Each folding arm of a toy drone is to snap open and shut, and needs a sliding catch that a spring pushes against humps on its ABS hinge knuckle; 800,000 a year. Measured along the slide from the face that the spring pushes, the hinge axis is 7.1 mm ahead, and the humps' crests pass at 5.1 and 4.5 mm from that axis; at rest the catch should reach to 4.1 mm from it. The spring, 3 mm outside and 2 mm inside, fills the 5.6 mm behind the face, pushes with 6.4 N and gains 8 N per mm, and ends on a 1.1 mm thick fork with a 1.4 mm slot; the channel is 3.2 mm wide, its floor 1.55 mm below the spring's axis and its ceiling 2.15 mm above, and the arm is lowered onto its hinge after the catch is in. It goes on open, with the flank of a hump above the nose, reaching 4.6 mm from the hinge axis along the slide.

Acetal slides on ABS without grease, and the shape is small enough to mould in one shot. The nose is a 90° wedge rounded to 1 mm, with its tip 3 mm ahead of the spring's face. It rides over a hump from either side. The higher crest pushes it back 1 mm, where the spring gives 6.4 + 8 = 14.4 N.

The body is 3 mm wide, with 0.1 mm of play to each wall, and 3.5 mm high. A 45° ramp on the nose's upper edge lets the descending knuckle push the pawl back, so that nobody has to hold it. Until the arm is on, the spring holds the pawl 6.4 / 8 = 0.8 mm further out, so a 1 mm ramp would reach only 7.1 - 0.8 - 2 = 4.3 mm from the hinge axis, and the hump, at 4.6 mm, would land on the flat top 0.3 mm behind it. The ramp is therefore 1.5 mm long and reaches 7.1 - 0.8 - 1.5 = 4.8 mm, 0.2 mm past the hump.

Behind, a 1.9 mm stem keeps the spring straight. It steps down to a 1.3 mm tail that runs in the fork's slot, and the step meets the fork after 1.2 mm, which is just more than the crest needs. The mould opens along the stem and parts at the spring's face, so no seam crosses the nose.

CAD program (CadQuery, mm):

```python
"""Detent pawl. Its origin is on the stem's axis, at the spring's seat; the nose points along x."""

import math
import cadquery as cq

PIN_DRAFT = 0.7
PAWL_TRAVEL = 1.2
PAWL_L, PAWL_W, PAWL_TOP, PAWL_NOSE_R, PAWL_RAMP = 3, 3, 2, 1, 1.5
STEM_D = 1.9
STEM_TAIL_D = 1.3
FORK_T = 1.1
SPRING_D = 3
SPRING_L = 5.6


def slope(degrees):
    return math.tan(math.radians(degrees))


half, apex, shoulder = PAWL_W / 2, PAWL_L + PAWL_NOSE_R * (math.sqrt(2) - 1), PAWL_TRAVEL - SPRING_L
tail = -SPRING_L - FORK_T - 0.2
nose = PAWL_NOSE_R / math.sqrt(2)  # from the apex to the ends of the nose's arc, in x and in y

pawl = (
    cq.Workplane("XY", origin=(0, 0, -SPRING_D / 2))
    .moveTo(0, -half)
    .lineTo(apex - half, -half)
    .lineTo(apex - nose, -nose)
    .threePointArc((PAWL_L, 0), (apex - nose, nose))
    .lineTo(apex - half, half)
    .lineTo(0, half)
    .close()
    .extrude(PAWL_TOP + SPRING_D / 2)
)

# the knuckle pushes it back as the arm goes on; the ramp reaches past the hump even with the spring at its free length
ramp = (
    cq.Workplane("XZ")
    .polyline([(PAWL_L - PAWL_RAMP, PAWL_TOP), (apex, PAWL_TOP), (apex, PAWL_TOP - PAWL_RAMP - apex + PAWL_L)])
    .close()
    .extrude(half, both=True)
)

stem = (
    cq.Workplane("XY")
    .polyline([
        (0, 0),
        (0, STEM_D / 2),
        (shoulder, STEM_D / 2 + shoulder * slope(PIN_DRAFT)),
        (shoulder, STEM_TAIL_D / 2),
        (tail, STEM_TAIL_D / 2 - (shoulder - tail) * slope(PIN_DRAFT)),
        (tail, 0),
    ])
    .close()
    .revolve(360, (0, 0, 0), (1, 0, 0))
)

result = pawl.cut(ramp).union(stem)
```
